Under a racing quadcopter hangs a battery of 75 x 35 x 35 mm, and it is changed after every heat. This plate carries it.
- Datum: the plate's centre, x across, y along the craft.
- Four M3 countersunk screws enter from the battery's side at (±21.3, ±21.8). Spacers 6 mm across hold the plate 3 mm off the frame.
- A strap 16 mm wide and 1.5 mm thick goes round plate and battery at the middle, and must not wander along the craft.
- A rubber pad of 32 x 38 mm is glued to the battery's side, centred.
- At full thrust the battery pulls away with 22 N through the strap.
- Keep it light. 2,000 are needed a year.

The 22 N pull enters at the middle and leaves at four corners, so the plate can be a frame with ears. I rout it from 2 mm aluminium 7075-T6.

A window of 26 x 32 mm removes 4.6 g. The pad covers it and keeps a glued land 3 mm wide all round. Beside the window, each side bar is 4 x 2 mm. It carries 11 N at the middle of a 44 mm span: 11 x 44 / 4 = 121 N mm on 2.67 mm³, or 45 MPa, which is under a tenth of yield.

The waist is 34 mm wide. The ears begin to flare about 8 mm either side of the middle, so the 16 mm strap just fits between them and can't wander. Countersinks of 6 mm on the battery's side take the screw heads.

The part in OpenSCAD (millimetres):

```openscad
// Battery plate.

$fn = 96;
eps = 0.01;

MOTOR_X = 75;
MOTOR_Y = 77;
ARM_ANGLE = atan2(MOTOR_Y, MOTOR_X);
THIN_T = 2;
M3_CLEAR = 3.2;
CSK_D = 6;
ROOT_NUT_R = 30.5;
BATTERY_EDGE = [[17, 9], [27.5, 20.6], [21, 27.4], [13.5, 20]];
BATTERY_EDGE_R = 3;
BATTERY_WINDOW = [26, 32, 3];  // width, length and corner; the pad covers it

// A point of the front right arm.
function on_arm(along, across) = [
    along * cos(ARM_ANGLE) - across * sin(ARM_ANGLE),
    along * sin(ARM_ANGLE) + across * cos(ARM_ANGLE)
];

function reversed(points) = [for (i = [len(points) - 1 : -1 : 0]) points[i]];

// Corners of an outline from those of its right half.
function both_sides(half) = concat(half, [for (p = reversed(half)) if (p.x != 0) [-p.x, p.y]]);

// A face of straight edges through corners, all rounded by r.
module outline(corners, r) {
    offset(r = -r) offset(delta = r)      // inner corners
        offset(r = r) offset(delta = -r)  // outer corners
            polygon(corners);
}

module rounded_rectangle(width, length, r) {
    offset(r = r)
        square([width - 2 * r, length - 2 * r], center = true);
}

// Goes down from z = 0 through the plate, with a 90 degree countersink.
module countersunk_hole(d, csk_d, depth) {
    sink = (csk_d - d) / 2;
    translate([0, 0, -depth - eps])
        cylinder(d = d, h = depth + 2 * eps);
    translate([0, 0, -sink])
        cylinder(r1 = d / 2, r2 = csk_d / 2 + eps, h = sink + eps);
}

ROOT_NUTS = [for (sx = [-1, 1], sy = [-1, 1])
    [sx * on_arm(ROOT_NUT_R, 0).x, sy * on_arm(ROOT_NUT_R, 0).y]];

// Lies with the pack's side up.
module battery_plate() {
    difference() {
        linear_extrude(THIN_T)
            difference() {
                outline(
                    both_sides(concat([for (p = reversed(BATTERY_EDGE)) [p.x, -p.y]], BATTERY_EDGE)),
                    BATTERY_EDGE_R
                );
                rounded_rectangle(BATTERY_WINDOW[0], BATTERY_WINDOW[1], BATTERY_WINDOW[2]);
            }
        for (p = ROOT_NUTS)
            translate([p.x, p.y, THIN_T])
                countersunk_hole(M3_CLEAR, CSK_D, THIN_T);
    }
}

battery_plate();
```
